- 40,000 a year, two in each motor soft starter. Each cools one thyristor module.
- Heat: 90 A x 1.2 V = 108 W for 10 s, thirty times an hour, in a 40 °C cabinet.
- Measure from the centre of the face under the module: x across, y along the air flow, z forward, mm.
- Module: 20 x 93, centred at x 9.5; M5 x 16 screws at y ±40 pass 7.2 of foot and washer.
- Thermistor: M3 x 8 screw at (−10, 0), through 1.4 of lug and washer. One thermistor must watch both sinks.
- The second sink, turned half round, meets this one at x −20.5.
- A 40 mm square fan stands 2.2 mm beyond one end, from z −50 to −10.
- The case carries the sink at z −50, y ±45, and presses on its face at (19, ±51). Its stops stand at y ±55.2 and x 20.55.

Ten seconds are too short for air to carry the heat off, so the metal has to store it. One start gives 108 W x 10 s = 1,080 J. The sink weighs about 336 g, so it warms by 1,080 / (0.336 x 900) = 3.6 K. Thirty starts an hour average only 9 W, which the fan removes between starts.

Aluminium 6063-T6 extrudes well into fins, and one profile sawn to 110 mm serves both places. Seven fins, 34 mm high, taper to 1.6 mm and run along the air flow.

The base is 16 mm thick. It spreads heat sideways from the off-centre module and leaves 3 mm under the 13 mm deep M5 holes. Its face is milled flat for the module.

Both sides are flat over the full height, so the two sinks touch broadly and one thermistor near the joint can read both. Turned half round, the same part takes the other module; its thermistor hole then stays empty.

The part in build123d (millimetres):

```python
"""Heat sink."""

from build123d import *

POLE_PITCH = 30
SINK_W = 41
SINK_L = 110
SINK_H = 50
SINK_BASE = 16
SINK_X = SINK_W / 2  # the sinks butt over their whole sides, with paste: neither can tip, and one thermistor reads both
FIN_COUNT, FIN_ROOT, FIN_TIP, SINK_SKIM = 7, 2.5, 1.6, 0.5
SENSOR_X, SENSOR_Y = 10.5, 0
MODULE_FIXINGS_Y = (40, -40)
SINK_TAPS = {5: ([(POLE_PITCH - SINK_X, y) for y in MODULE_FIXINGS_Y], 0.8, 11, 13),  # places, pitch, thread and hole depth
             3: ([(SENSOR_X - SINK_X, SENSOR_Y)], 0.5, 8.5, 10)}
END = Plane.XZ  # for the section's sketch: its X is the part's x, its Y the part's z


def ways(middle, count, pitch):
    return [middle + (k - (count - 1) / 2) * pitch for k in range(count)]


def rounded(points):
    """A polygon through corners given as x, y and radius."""
    with BuildSketch() as polygon:
        Polygon(*[p[:2] for p in points], align=None)
        for radius in sorted({p[2] for p in points} - {0}):
            fillet([polygon.vertices().sort_by_distance(p[:2])[0] for p in points if p[2] == radius], radius)
    return polygon.sketch


def sink_section():
    """Corners of the extruded section as x, z and radius; z = 0 is the face that carries the module."""
    points = [(SINK_W / 2, SINK_SKIM, 0.4), (-SINK_W / 2, SINK_SKIM, 0.4)]
    for x in ways(0, FIN_COUNT, (SINK_W - FIN_TIP) / (FIN_COUNT - 1)):
        points += [(x - FIN_ROOT / 2, -SINK_BASE, 1.5), (x - FIN_TIP / 2, -SINK_H, 0.5),
                   (x + FIN_TIP / 2, -SINK_H, 0.5), (x + FIN_ROOT / 2, -SINK_BASE, 1.5)]
    return points[:2] + points[3:-1]  # the two sides are flat


with BuildPart() as sink:
    with BuildSketch(END):
        add(rounded(sink_section()))
    extrude(amount=SINK_L / 2, both=True)
    split(bisect_by=Plane.XY, keep=Keep.BOTTOM)
    for thread, (spots, pitch, thread_depth, hole_depth) in SINK_TAPS.items():
        with Locations(*spots):
            CounterBoreHole((thread - pitch) / 2, thread / 2, thread_depth, hole_depth)

result = sink.part
```
